An idle belt pulley turns on two ball bearings, and a bush carries each bearing on a fixed axle, 34.94 mm across. That makes 1,000 bushes a year.

From the pulley's mid-plane, a bearing lies between 10 and 26 mm; its bore is 45 and its inner ring's face reaches out to 54.5. The housing's wall stands still at 31 mm, and the pulley must be kept from wandering toward it. The other bush comes from the opposite side on the same axle. With all tolerances against us, each bearing may end up 0.74 mm nearer the middle, and the bushes must still not meet.

Each bush is pressed into its bearing first. The pair then goes into the pulley, pushed by a sleeve of 68 mm inside diameter. The load is 2,000 N a bush at rest and up to 2,600 N when the belt drives, always in one direction.

Nothing here turns on the axle, so plain free-cutting steel will do, turned from tube and blackened. Seat, shoulder and bore come from one chucking, and the seat is ground to 45.01 for a light press in the bearing.

The collar is 51 across: it bears on the inner ring only and passes inside the pressing sleeve. At 4.6 long it leaves 0.4 mm to the housing's wall, enough to drop the pulley in and little enough to hold it in place.

The seat is 25 long, though the bearing needs 16. The rest spreads the load along the axle: 2,600 / (35 x 28.6) = 2.6 MPa. It ends 1 mm from the mid-plane, so the two bushes stand 2 mm apart, and at least 0.5 is left at the worst tolerances. Chamfers of 0.5 lead both press and axle in.

The part in OpenSCAD (millimetres):

```openscad
// Bearing bush. Its collar stands on z = 0 and spaces the bearing from the housing's wall.
//
// z = 0 is the bearing's outer face, 26 mm from the pulley's mid-plane; +z points to the wall.

$fn = 96;

LEAD_IN = 0.5;
K5 = 0.01;
CAVITY_W = 62;
PULLEY_W = 52;
COLLAR_L = (CAVITY_W - PULLEY_W) / 2;
IDLER_BORE = 45;
AXLE_D = 35;
BUSH_GAP = 2;  // between the two bushes' ends, so that they stay apart even with both bearings at their nearest to the middle
BUSH_COLLAR_D = 51;
BUSH_COLLAR_L = COLLAR_L - 0.4;
BUSH_L = (PULLEY_W - BUSH_GAP) / 2;

bore = AXLE_D / 2;
seat = (IDLER_BORE + K5) / 2;
collar = BUSH_COLLAR_D / 2;
c = LEAD_IN;

module bush() {
    rotate_extrude()
        polygon([
            [bore, c - BUSH_L], [bore + c, -BUSH_L],
            [seat - c, -BUSH_L], [seat, c - BUSH_L],
            [seat, 0], [collar, 0],
            [collar, BUSH_COLLAR_L - c], [collar - c, BUSH_COLLAR_L],
            [bore + c, BUSH_COLLAR_L], [bore, BUSH_COLLAR_L - c]
        ]);
}

bush();
```
